Wanted: the front cover of a humanoid robot's left thigh. It shapes the leg and shields drives and cables from knocks, but carries no joint load. Datum: hip axis, x outward, −y forward, z up.

- Rear cover: meets it at y = 0. The shared outline runs from x −106 to 55 at z −76, −74 to 56 at z −216 and −48 to 51 at z −380. Screws join them at (x, z) = (−83, −68), (−45, −321), (42, −76) and (41, −293).
- Thigh bone: 30 mm square on the z axis, with 7.4 mm holes along y at z −123 and −280.
- Pelvis: x below −44, |y| under 50, z above −27; above z 20 it reaches x −10. The thigh swings from −20° to 90°.
- At 90° the front wall passes through a gap 57 to 77 mm above the hip axis.
- Knee at z −370.
- Five a year; it must come off for repairs.

This is a large, curved, lightly loaded skin, and only five are needed a year, so no mould pays. I sinter it in PA12 with a 2.4 mm wall, then sand and paint it.

The gap above the raised thigh sets the depth: the front wall's outside stands about 73 mm from the hip axis, near the top of the gap. The upper edge slopes from the outer flank down to about z −60 on the inner side, which leaves the pelvis free. An arch at the bottom opens over the knee.

Two bosses carry 7 mm sleeves that pass right through the bone to the rear cover. The screws pull on the sleeves, so they can't squeeze the bone. Two more bosses take screws from behind, and two let screws through from the front, with their heads in sunk wells.

Four slanting slots open the front and save some weight.

CAD program (FreeCAD, mm):

```python
"""Thigh front."""

import math
import FreeCAD as App
import Part
from FreeCAD import Vector

THIGH = 370
WALL = 2.4  # sintered shells
BOSS = 10
SINK = 6.6
SLEEVE = 7
CLEAR = {2: 2.4, 2.2: 2.5, 2.5: 2.9, 2.9: 3.3, 3: 3.4, 3.5: 3.9, 4: 4.5, 4.2: 4.6, 5: 5.5}
PILOT = {2.2: 1.7, 2.9: 2.3, 3.5: 2.8, 4.2: 3.3}  # for thread-forming screws in nylon
THIGH_ROWS = [(-380, -48, 51, -48, 48, 2.6), (-336, -58, 53, -52, 52, 2.6), (-296, -64, 54, -56, 56, 2.6), (-216, -74, 56, -63, 63, 2.5), (-136, -94, 57, -70, 71, 2.5), (-76, -106, 55, -73, 75, 2.5), (-16, -107, 49, -74, 75, 2.5), (30, -107, 41, -73, 73, 2.5), (74, -107, 31, -70, 70, 2.5)]
THIGH_TOP = [(31, 72), (27, 42, 90), (10, 4, 90), (-24, -28, 90), (-66, -49, 120), (-112, -60)]
THIGH_SLOTS = [[(51, -118, 2), (-14, -68, 5), (-14, -97, 4), (48, -146, 2)], [(49, -166, 2), (-10, -132, 5), (-7, -158, 4), (46, -191, 2)], [(43, -213, 2), (-1, -189, 5), (3, -214, 4), (40, -236, 3)], [(34, -254, 3), (7, -243, 4), (11, -268, 3), (29, -277, 4)]]
THIGH_FRONT_SCREWS, THIGH_REAR_SCREWS, THIGH_SPAR_SCREWS = [(-83, -68), (-45, -321)], [(42, -76), (41, -293)], [(0, -123), (0, -280)]
KNEE_BEND = 100  # the shells are cut back behind the knee by half of it each
SPAR = 30


def outline(corners, y):
    """A face across y through corners (x, z), or (x, z, radius) where they are rounded."""
    spots, ends, edges = [Vector(c[0], y, c[1]) for c in corners], [], []
    for k, corner in enumerate(corners):
        here = spots[k]
        if len(corner) < 3:
            ends.append((here, None, here))
            continue
        back = (spots[k - 1] - here).normalize()
        on = (spots[(k + 1) % len(spots)] - here).normalize()
        half, radius = back.getAngle(on) / 2, corner[2]
        middle = here + (back + on).normalize() * (radius / math.sin(half) - radius)
        ends.append((here + back * (radius / math.tan(half)), middle, here + on * (radius / math.tan(half))))
    for k, (start, middle, end) in enumerate(ends):
        edges.append(Part.LineSegment(ends[k - 1][2], start).toShape())
        if middle is not None:
            edges.append(Part.Arc(start, middle, end).toShape())
    return Part.Face(Part.Wire(edges))


def pocket(shape, corners):
    """Cuts an outline right through the shape along y."""
    return shape.cut(outline(corners, -90).extrude(Vector(0, 180, 0)))


def rod(d, x, z, y0, y1):
    return Part.makeCylinder(d / 2, y1 - y0, Vector(x, y0, z), Vector(0, 1, 0))


def spline(points, start, end):
    """A cubic through the points at parameters 0, 1, 2..., with the given derivatives at its ends."""
    first, last = points[0] + start * (1 / 3), points[-1] - end * (1 / 3)
    poles = [p * 6 for p in points[1:-1]]
    poles[0] = poles[0] - first * 1.5
    poles[-1] = poles[-1] - last * 1.5
    pivots = [3.5] + [4.0] * (len(poles) - 2) + [3.5]
    for k in range(1, len(poles)):
        poles[k] = poles[k] - poles[k - 1] * (1 / pivots[k - 1])
        pivots[k] -= 1 / pivots[k - 1]
    poles[-1] = poles[-1] * (1 / pivots[-1])
    for k in range(len(poles) - 2, -1, -1):
        poles[k] = (poles[k] - poles[k + 1]) * (1 / pivots[k])
    curve = Part.BSplineCurve()
    curve.buildFromPolesMultsKnots(
        [points[0], first, *poles, last, points[-1]],
        [4] + [1] * (len(points) - 2) + [4],
        [float(k) for k in range(len(points))],
        False,
        3,
    )
    return curve.toShape()


def arc_of(x0, x1, y_mid, y_far, n, z):
    """Half a section, from x1 round y_far to x0."""
    turns = [k * math.pi / 400 for k in range(401)]
    fine = [Vector((x0 + x1) / 2 + (x1 - x0) / 2 * math.copysign(abs(math.cos(t)) ** (2 / n), math.cos(t)), y_mid + (y_far - y_mid) * (abs(math.sin(t)) ** (2 / n) if 0 < k < 400 else 0), z) for k, t in enumerate(turns)]
    run = [0]
    for a, b in zip(fine, fine[1:]):
        run.append(run[-1] + (b - a).Length)
    points, i = [fine[0]], 0
    for k in range(1, 12):
        s = run[-1] * k / 12
        while run[i + 1] <= s:
            i += 1
        points.append(fine[i] + (fine[i + 1] - fine[i]) * ((s - run[i]) / (run[i + 1] - run[i])))
    points.append(fine[-1])
    way = Vector(0, math.copysign(run[-1] / 12, y_far - y_mid), 0)
    return spline(points, way, way * -1)


def even(rows, count):
    """Rows at even steps, on curves that pass through the given ones without overshooting."""
    steps = [math.hypot(b[0] - a[0], max(abs(v - u) for u, v in zip(a[1:5], b[1:5]))) for a, b in zip(rows, rows[1:])]
    rates = [[(v - u) / h for u, v in zip(a, b)] for a, b, h in zip(rows, rows[1:], steps)]
    slopes = [rates[0], *([2 * p * q / (p + q) if p * q > 0 else 0 for p, q in zip(a, b)] for a, b in zip(rates, rates[1:])), rates[-1]]
    out = []
    for i in range(count):
        s, k = i * sum(steps) / (count - 1), 0
        while k < len(steps) - 1 and s > steps[k]:
            s, k = s - steps[k], k + 1
        t, h = s / steps[k], steps[k]
        out.append([(1 + 2 * t) * (1 - t) ** 2 * a + t * (1 - t) ** 2 * h * p + t * t * (3 - 2 * t) * b + t * t * (t - 1) * h * q for a, b, p, q in zip(rows[k], rows[k + 1], slopes[k], slopes[k + 1])])
    return out


def inset(rows, wall):
    """The rows of the room behind a wall, which runs 1 past both ends."""
    near = [(rows[max(k - 1, 0)], rows[min(k + 1, len(rows) - 1)]) for k in range(len(rows))]
    rows = [[r[0], *(r[i] + wall * math.hypot(1, (b[i] - a[i]) / (b[0] - a[0])) * (1 if i % 2 else -1) for i in range(1, 5)), r[5]] for r, (a, b) in zip(rows, near)]
    rows[0][0], rows[-1][0] = rows[0][0] - 1, rows[-1][0] + 1
    return rows


def loft(sections):
    return Part.makeLoft(sections, True, False, False, 8)


def body(rows, wall):
    """The front half of the room inside the wall, as a smooth solid that runs 1 past the seam."""
    sections = []
    for z, x0, x1, y0, y1, n in inset(even(rows, 18), wall):
        seam = Part.LineSegment(Vector(x0, 1, z), Vector(x1, 1, z)).toShape()
        sections.append(Part.Wire([arc_of(x0, x1, 1, y0, n, z), seam]))
    return loft(sections)


def half_shell(rows, through, into):
    """A front half. Its bosses are (x, z, depth of the foot, screw): the screw goes through them, or into them."""
    sections, outer = [], even(rows, 18)
    for row, room in zip(outer, inset(outer, WALL)):
        z = row[0]
        arcs = [arc_of(r[1], r[2], 0, r[3], r[5], z) for r in (row, room)]
        low, high = [Part.LineSegment(Vector(row[i], 0, z), Vector(room[i], 0, z)).toShape() for i in (1, 2)]
        sections.append(Part.Wire([arcs[0], low, arcs[1], high]))
    within = body(rows, WALL / 2)
    shell = loft(sections).fuse([rod(BOSS, x, z, -200, -foot).common(within) for x, z, foot, _ in [*through, *into]])
    for x, z, foot, d in through:
        shell = shell.cut(rod(CLEAR[d], x, z, -foot - 3, 1 - foot))
        shell = shell.cut(rod(SINK + d - 2.9, x, z, -200, -foot - 2.5))
    for x, z, foot, d in into:
        if foot:  # a sleeve reaches through the spar to the other half, so that the screw can't squeeze the tube
            shell = shell.fuse(rod(SLEEVE, x, z, -foot, foot))
        shell = shell.cut(rod(PILOT[d], x, z, foot - (12 if d > 3 else 8), foot + 1))
    return shell.removeSplitter()


def knee_relief(z):
    """The wedge behind the knee, for the shell above it."""
    reach = math.tan(math.radians(KNEE_BEND / 2))
    corners = [(-4, z), (90, z + 94 * reach), (90, z - 20), (-4, z - 20), (-4, z)]
    profile = Part.makePolygon([Vector(-120, y, h) for y, h in corners])
    return Part.Face(profile).extrude(Vector(240, 0, 0))


def bosses(spots, foot, d):
    return [(x, z, foot, d) for x, z in spots]


def make_thigh_front():
    front, rear, spar = bosses(THIGH_FRONT_SCREWS, 0, 2.9), bosses(THIGH_REAR_SCREWS, 0, 2.9), bosses(THIGH_SPAR_SCREWS, SPAR / 2, 3.5)
    shell = half_shell(THIGH_ROWS, front, rear + spar)
    shell = pocket(shell, [*THIGH_TOP, (-112, 90), (31, 90)])
    shell = pocket(shell, [(-46, -378), (-30, -353, 45), (32, -353, 45), (50, -378), (50, -390), (-46, -390)])  # arch over the knee
    shell = shell.cut(knee_relief(-THIGH))
    for slot in THIGH_SLOTS:
        shell = pocket(shell, slot)
    for y, z in [(-12, -76), (-12, -293)]:
        shell = shell.cut(Part.makeCylinder(2, 195, Vector(-125, y, z), Vector(1, 0, 0)))
    return shell.removeSplitter()


result = make_thigh_front()
Part.show(result)
```
